A disposable plastic mixing tube is clamped under a dispensing head and changed at least once a shift, often with resin on the threads. The clamp is to be designed, 150 a year. The tube ends in a flange 22 mm across and 4 mm thick; below it the body is at most 18 mm. The flange seats 12 mm up a hole in the head's underside, and the hole is threaded M24 x 1.5 for its first 9 mm. Pressure can reach 22 bar, which over the whole flange is about 840 N. A plate stands 30 mm behind the tube's axis.

Setting resin can lock a knurled ring, so the clamp is a hexagon, 28.6 mm across flats, that takes a spanner. It is sawn from aluminium hexagon bar, threaded and drilled, then anodised. Its corners stay 13.5 mm off the plate behind.

The 18.5 mm bore slips over the body and leaves a ring 1.7 mm wide under the flange. At 840 N that presses on the plastic with about 8 MPa. The neck under the thread is 21.9 mm outside, 108 mm² of metal, and sees about 8 MPa.

The shank is 11 mm long, with a 3 mm relief and 8 mm of thread. With the flange tight, the hexagon still stands 3 mm below the head, so the nut always clamps the tube and never runs up against the head first. The hexagon itself is 15 mm long.

CAD program (CadQuery, mm):

```python
"""Mixer nut. Its thread points to +z and presses the flange of the mixing tube into the head.
z = 0 is the top of the hexagon, 3 mm below the head's underside when the flange is tight."""

import math

import cadquery as cq

THREADS = {"M24x1.5": (24, 1.5, 22.5)}
MIX_NUT, MIX_NUT_BORE, MIX_NUT_THREAD, MIX_NUT_NECK, MIX_NUT_L = 28.575, 18.5, 8, 3, 26


def stud_profile(size, z0, length, neck):
    """A thread that rises from a shoulder at z0, with its relief and chamfer."""
    d, pitch, _ = THREADS[size]
    root = round(d - 1.4 * pitch, 1)
    return [(root, z0), (root, z0 + neck), (d, z0 + neck), (d, z0 + length - (d - root) / 2), (root, z0 + length), (0, z0 + length)]


shank = MIX_NUT_THREAD + MIX_NUT_NECK
profile = [(0, 0), *stud_profile("M24x1.5", 0, shank, MIX_NUT_NECK)]
stud = (
    cq.Workplane("XZ")
    .polyline([(d / 2, z) for d, z in profile])
    .close()
    .revolve(360, (0, 0, 0), (0, 1, 0))
)

result = (
    cq.Workplane("XY", origin=(0, 0, shank - MIX_NUT_L))
    .polygon(6, MIX_NUT / math.cos(math.pi / 6))
    .extrude(MIX_NUT_L - shank)
    .union(stud)
    .faces(">Z")
    .workplane(origin=(0, 0, shank))
    .hole(MIX_NUT_BORE)
)
```
